Two contacts on the back of the robot touch sprung contacts in its dock and carry 3 A at 42 V. Design one piece that serves as both plus and minus.

It lies in a plastic block, in a pocket 80.2 × 11.2 mm with round ends. Count from the pocket's middle and floor. The pocket's rim is 6 above the floor, and the contact must stand at least 2 above the rim. The dock may meet it up to 25 to either side of the middle.

From behind, M3 screws come through the floor: two at 25 either side of the middle, reaching 4 in, which hold the piece; and one at 10 from the middle, reaching 3.2 in, which clamps the cable lug through a metal sleeve. The front must show no screws.

The robot docks daily for years and is wiped with disinfectant. 600 a year.

Daily contact and wet wiping rule out a bare metal that tarnishes. I mill the strip from free-cutting brass C360 and plate it with gold over nickel, so the surface keeps conducting.

The outline is 80 × 11 mm with round ends, 0.1 smaller a side than the pocket. A thickness of 9 puts the face 3 above the rim. The front edge has a 1 mm chamfer, so the dock's contacts ride up instead of catching. The flat face is still 78 × 9, well past the ±25 mm docking error.

All three M3 threads are blind and enter from the back. They are 5.5 deep in holes drilled 7 deep, so the 4 mm of screw never bottoms, and about 2 mm of metal stays under the contact face.

The terminal hole is off the middle, 10 to one side. Turned end for end, the same strip brings its terminal to the other side, which keeps the plus and minus lugs apart.

CAD program (build123d, mm):

```python
"""Charging strip."""

from build123d import *

STRIP = (80, 11, 9)
STRIP_SCREW_X = 25
STRIP_THREAD, STRIP_DRILL = 5.5, 7  # depths
TERMINAL_X = -10


def holes(points, diameter, plane=Plane.XY):
    with BuildSketch(plane) as pattern:
        with Locations(*points):
            Circle(diameter / 2)
    return pattern.sketch


with BuildPart() as strip:
    with BuildSketch():
        SlotOverall(*STRIP[:2])
    extrude(amount=STRIP[2])
    chamfer(strip.edges().group_by(Axis.Z)[-1], 1)
    screws = [(x, 0) for x in (-STRIP_SCREW_X, TERMINAL_X, STRIP_SCREW_X)]
    extrude(holes(screws, 3), amount=STRIP_THREAD, mode=Mode.SUBTRACT)
    extrude(holes(screws, 2.5), amount=STRIP_DRILL, mode=Mode.SUBTRACT)

result = strip.part
```
